At the elbow of a palletizing robot a rocker turns on two opposed taper roller bearings. The outer end of its hub needs closing, and whatever closes it also has to hold the outer bearing ring in place. Measurements are from the hub's outer face.

- Hub: Ø144 outside, Ø100 bore, six M6 threads on Ø118.
- The bearing's outer ring lies 8 mm inside; a 1 mm shim ring, 90 to 99.8 mm across, goes against it to set the preload.
- The fixed shaft ends 6.3 mm outside the face and carries a Ø70 lock nut. The hub swings round both.
- Axial push from the bearing: allow 6 kN.
- Grease inside, cardboard dust outside.
- A rod passes 65 mm outside the face.
- 300 a year; opened only to reach the nut.

The shaft sticks out of the hub, so a flat lid will not do. I turn a hollow cap from C45 with its inside 8 mm above the hub's face, which leaves 1.7 mm to the shaft's end. The flange is only 10 mm thick, so the middle rises to 14 mm and keeps a 6 mm end wall. The middle is closed, so dust has no way in past a shaft.

A spigot 7 mm long reaches down to the shim and presses on the bearing's outer ring. It is 0.04 mm smaller than the Ø100 bore, and its Ø90 inside clears the nut by 10 mm all round.

Six M6 screws share the 6 kN, 1 kN each. Their heads are sunk 6.5 mm into the Ø136 flange, so nothing catches on them. The raised middle is Ø100, which leaves 3.5 mm beside the counterbores.

The part in FreeCAD (millimetres):

```python
"""Rocker cap."""

import math
import FreeCAD as App
import Part
from FreeCAD import Vector


def polar(radius, angle):
    return radius * math.cos(math.radians(angle)), radius * math.sin(math.radians(angle))


def ring(diameter, count):
    """Points evenly spaced on a circle."""
    return [polar(diameter / 2, 360 * k / count) for k in range(count)]


FIT = 0.04  # comes off pilots and sliding seats
CLEAR = {3: 3.4, 4: 4.5, 5: 5.5, 6: 6.6, 8: 9, 10: 11, 12: 13.5, 16: 17.5, 20: 22}
SINK = {4: 8, 5: 10, 6: 11, 8: 15, 10: 18, 12: 20, 16: 26}
TAPER = {"outer": 100}  # ISO 355, 30211
SEAL = {"outer": 90}  # DIN 3760
CAP = {"d": 136, "thick": 10, "spigot": 8, "holes": ring(118, 6)}  # spigot: with its shim
SHIM = 1  # picked at assembly to set the bearings' preload


def contour(steps, sign):
    """Steps (diameter, from z, to z) as points (radius, z), with a chamfer on every edge that stands out. sign: 1 outside, -1 in a bore."""
    points = []
    for k, (d, z0, z1) in enumerate(steps):
        lead = 0 if d == 0 else 0.5 if d < 45 else 1
        first = k == 0 or sign * (d - steps[k - 1][0]) > 2 * lead
        last = k == len(steps) - 1 or sign * (d - steps[k + 1][0]) > 2 * lead
        points += [(d / 2 - sign * lead, z0), (d / 2, z0 + lead)] if first and lead else [(d / 2, z0)]
        points += [(d / 2, z1 - lead), (d / 2 - sign * lead, z1)] if last and lead else [(d / 2, z1)]
    return points


def sunk(z, points, screw, thick):
    """Clearance holes with counterbores for cap screws."""
    down = Vector(0, 0, -1)
    tools = []
    for x, y in points:
        at = Vector(x, y, z)
        drill = Part.makeCylinder(CLEAR[screw] / 2, thick, at, down)
        sink = Part.makeCylinder(SINK[screw] / 2, screw + 0.5, at, down)
        tools.append(drill.fuse(sink))
    return tools


outside = [
    (TAPER["outer"] - FIT, SHIM - CAP["spigot"], 0),
    (CAP["d"], 0, CAP["thick"]),
    (TAPER["outer"], CAP["thick"], CAP["thick"] + 4),
]
inside = [
    (SEAL["outer"], SHIM - CAP["spigot"], CAP["thick"] - 2),
    (0, CAP["thick"] - 2, CAP["thick"] + 4),
]

points = [Vector(r, 0, z) for r, z in contour(outside, 1) + contour(inside, -1)[::-1]]
section = Part.Face(Part.makePolygon(points + points[:1]))
part = section.revolve(Vector(0, 0, 0), Vector(0, 0, 1), 360)
part = part.cut(sunk(CAP["thick"], CAP["holes"], 6, CAP["thick"]))

result = part
Part.show(result)
```
